At a drone's knee this piece joins a side rail, an arm and a leg. Take the point where the rail's centre lines meet, with x outboard, y along the rail toward its cranked end and z up. The rail is 18 by 26 mm with 2 mm corners, turns 22° inboard at 60 mm radius, and has 2.5 mm holes in its underside at y −36 and −22. The arm's axis leaves (−9, −9, 0) inboard, 30° toward −y and rising 18°; its 21 mm spigot fills the stretch from 43 to 11 mm along it, and its wires enter the rail there. The leg's top is at (−8, 15, −17): 20 mm outside, bore 16.8 narrowing to 16.4 over 20 mm, with a 3.4 mm bolt hole along x, 9 mm down. Landing brings 113 N up and 70 N sideways at the foot, 146 mm below the leg's top. Yearly need: 400, for outdoors.

Three axes at odd angles, with thin walls between them, suit investment casting in A356. Two places need accurate machining afterwards: the arm's socket is bored and the leg's spigot is turned, so the wax die leaves 0.5 mm on the spigot. As cast, its diameter would stray by about ±0.15 mm, and on a taper of 1 in 50 each 0.05 mm beyond the play holds the leg 2.5 mm off its seat, where the bolt no longer finds its hole.

A saddle 1.5 mm thick wraps the rail's inner side and reaches past the middle of its top and bottom. It runs 41 mm along the straight part and 27 mm along the cranked end, so the glue, with a 0.15 mm gap, works in shear. Two rivet holes match the rail's.

The socket is 24 mm outside and 21.3 mm inside, and widens to an oval of about 29 mm at the rail. Its bore runs on to the rail, which leaves the wires their way.

The leg's spigot tapers from 16.7 to 16.3 mm, 0.1 mm under the leg's bore, and is hollow at 12.8 mm. At the bolt hole 70 N × 137 mm = 9.6 N m, over about 200 mm³, gives 48 MPa. A 14 mm post, of which the rail's channel leaves a rib about 4 mm deep and 13 mm wide beside the rail, ties the leg's seat to the saddle's upper and lower flanges, so they bend together.

CAD program (build123d, mm):

```python
"""Knuckle A."""

import functools
import math
from build123d import *

LOW = (Align.CENTER, Align.CENTER, Align.MIN)
HIGH = (Align.CENTER, Align.CENTER, Align.MAX)
M3_CLEAR = 3.4
BOND = 0.15  # glue line
RAIL_X, RAIL_Z = 330, 163
RAIL_W = 18
RAIL_H = 26
RAIL_R = 2
KNEE_Y, CRANK, KNEE_R = 192, 22, 60
RIVET_YS = (156, 170)
RIVET_HOLE = 2.5
ARM_Y, ARM_SWEEP, ARM_DROOP = 183, 30, 18
ARM_RING = 43
SOCKET_DEEP = 51
ARM_TIP_D = 24
SPIGOT_D = 21
SADDLE_T, SADDLE_BACK, SADDLE_ON, SADDLE_EDGE = BOND + 1.5, 41, 27, 4
BLEND_FROM, BLEND_TO, BLEND_W, LEG_POST_D, LEG_POST_IN, LEG_POST_TOP = 20, -10, 32, 14, 4.5, 14
LEG_X, LEG_Y, LEG_TOP, LEG_L = 322, 207, 146, 137
LEG_ROWS = [(0, 20, 16.8), (20, 20, 16.4), (50, 16.6, 13.4), (120, 14, 10.8), (LEG_L, 14, 10.5)]  # down, outside, bore
LEG_BOLT, LEG_SPIGOT_DS, LEG_SPIGOT_L, LEG_SPIGOT_BORE = 9, (16.3, 16.7), 20, 12.8  # tapered like the leg's bore, 0.1 under it


def spot(place, *point):
    return tuple((place * Pos(*point)).position)


def arm_place(sx, sy, along, droop=ARM_DROOP):
    """On an arm's axis: z points outboard, y up."""
    sweep, slope, tilt = (math.radians(a) for a in (ARM_SWEEP, ARM_DROOP, droop))
    level = Vector(sx * math.cos(sweep), sy * math.sin(sweep), 0)
    origin = Vector(sx * (RAIL_X - RAIL_W / 2), sy * ARM_Y, RAIL_Z) - (level * math.cos(slope) - Vector(0, 0, math.sin(slope))) * along
    return Plane(origin, (-level.Y, level.X, 0), level * math.cos(tilt) - Vector(0, 0, math.sin(tilt))).location


TO_LEFT = Rot(0, 90, 0)
IN_KNEE = Pos(RAIL_X, KNEE_Y, RAIL_Z).inverse()
KNEE_SOCKET, KNEE_LEG = IN_KNEE * arm_place(1, 1, ARM_RING), IN_KNEE * Pos(LEG_X, LEG_Y, LEG_TOP)
KNEE_POST = KNEE_LEG * Rot(0, 0, CRANK) * Pos(-LEG_POST_IN, 0)


def rail_bar(width, height, radius, points):
    """A rounded bar along a cranked line that starts toward +y."""
    with BuildPart() as bar:
        with BuildLine() as line:
            FilletPolyline(*points, radius=KNEE_R)
        heading = (Vector(points[1]) - Vector(points[0])).normalized()
        with BuildSketch(Plane(points[0], heading.cross(Vector(0, 0, 1)), heading)):
            RectangleRounded(width, height, radius)
        sweep(path=line.wire())
    return bar.part


def knee_bar(grow, more=0, radius=None):
    """The rail's outside round a knee, grown all round and run on past the saddle's ends."""
    line = [(0, -SADDLE_BACK - more, 0), (0, 0, 0), spot(Rot(0, 0, CRANK), 0, SADDLE_ON + more, 0)]
    return rail_bar(RAIL_W + 2 * grow, RAIL_H + 2 * grow, radius or RAIL_R + grow, line)


def socket_bore():
    """The bore for the arm's spigot and its wires, with its lead-in."""
    r = SPIGOT_D / 2 + BOND
    return KNEE_SOCKET * turned([(0, 0), (r + 0.4, 0), (r, 0.4), (r, SOCKET_DEEP), (0, SOCKET_DEEP)])


@functools.cache
def knuckle_casting():
    """Saddle round the inside of a knee, with the arm's socket, the leg's spigot and the post that ties this to both flanges."""
    # the wax die's corner radii of 0.8, and the 0.5 that it leaves on the spigot for turning, are left out
    sleeve, rail = knee_bar(SADDLE_T), knee_bar(BOND, 20, RAIL_R)
    with BuildPart() as post:
        with Locations(KNEE_POST):
            Cylinder(LEG_POST_D / 2, RAIL_Z + LEG_POST_TOP - LEG_TOP, align=LOW)
        fillet(post.edges().group_by(Axis.Z)[-1], 4)
        chamfer(post.edges().group_by(Axis.Z)[0], 2)
    with BuildPart() as socket:
        for along, width in ((ARM_RING, ARM_TIP_D), (BLEND_FROM, ARM_TIP_D), (BLEND_TO, BLEND_W)):
            with BuildSketch(Plane(KNEE_SOCKET).offset(ARM_RING - along)):
                Ellipse(width / 2, ARM_TIP_D / 2)
        loft(ruled=True)
        split(bisect_by=Plane.YZ.offset(RAIL_R - RAIL_W / 2 - 0.5), keep=Keep.BOTTOM)
    with BuildPart() as knuckle:
        add(sleeve)
        with BuildSketch():
            Polygon((SADDLE_EDGE, -50), (30, -50), (30, 40), spot(Rot(0, 0, CRANK), SADDLE_EDGE, 40, 0)[:2], (SADDLE_EDGE, 1), align=None)
        extrude(amount=RAIL_H, both=True, mode=Mode.SUBTRACT)
        with Locations(KNEE_LEG):
            Cone(*(d / 2 for d in LEG_SPIGOT_DS), LEG_SPIGOT_L, align=HIGH)
        chamfer(knuckle.edges().group_by(Axis.Z)[0], 0.6)
        with Locations(KNEE_LEG):
            Cylinder(LEG_ROWS[0][1] / 2, 7, align=LOW)
        add([socket.part, post.part])
        add(rail, mode=Mode.SUBTRACT)
        with Locations(KNEE_LEG * Pos(0, 0, 2)):
            Cylinder(LEG_SPIGOT_BORE / 2, LEG_SPIGOT_L + 2, align=HIGH, mode=Mode.SUBTRACT)
    return knuckle.part


@functools.cache
def make_knuckle_a():
    casting, bore = knuckle_casting(), socket_bore()
    with BuildPart() as knuckle:
        add(casting)
        add(bore, mode=Mode.SUBTRACT)
        with Locations(KNEE_LEG * Pos(0, 0, -LEG_BOLT) * TO_LEFT):
            Cylinder(M3_CLEAR / 2, 20, mode=Mode.SUBTRACT)
        with Locations(*[(0, y - KNEE_Y, -RAIL_H / 2) for y in RIVET_YS]):
            Cylinder(RIVET_HOLE / 2, 6, mode=Mode.SUBTRACT)
    return knuckle.part


def turned(profile):
    """A solid of revolution about z from its (radius, z) corners."""
    with BuildPart() as piece:
        with BuildSketch(Plane.XZ):
            with BuildLine():
                Polyline(*profile, close=True)
            make_face()
        revolve(axis=Axis.Z)
    return piece.part


result = make_knuckle_a()
```
